- Carries the ratings of a current transformer for the installer and for later meter inspections.
- Sits in a shallow recess in the front of a blue polycarbonate case: 24.6 × 9.0 mm, 0.3 mm deep, with square corners. The recess is centred 24.8 mm left of the window's axis and 32 mm above it.
- It must lie below the surrounding face, so that bars and hands sliding past don't catch its edge.
- Applied by hand at the end of assembly.
- Indoors, −45 to +45 °C, for the life of the product.
- 30,000 a year.

A film label is enough, since the recess protects its edge. Polyester film holds its size over the temperature range, and clear film lets the case's colour show through.

It measures 23.8 × 8.2 mm, which leaves 0.4 mm all round for placing by hand. A steel-rule die holds about ±0.25 mm, so the largest label is 24.05 × 8.45 mm and still has over 0.25 mm all round. A label of 24.4 × 8.8 mm, with 0.1 mm all round, would be too big: the largest would exceed the recess by 0.05 mm, and its edge would ride up on the rim. At 0.1 mm thick it lies 0.2 mm below the face. The corners are rounded to 0.8 mm, because a sharp corner is the first place to lift; the recess's square corners leave room for that.

The film is self-adhesive and is cut on a steel-rule die.

The model, in build123d:

```python
"""Rating label."""

from build123d import *

LABEL = (23.8, 8.2)  # 0.4 clear of the recess all round
LABEL_R = 0.8
LABEL_T = 0.1

with BuildPart() as label:
    with BuildSketch():
        RectangleRounded(*LABEL, LABEL_R)
    extrude(amount=LABEL_T)

result = label.part
```
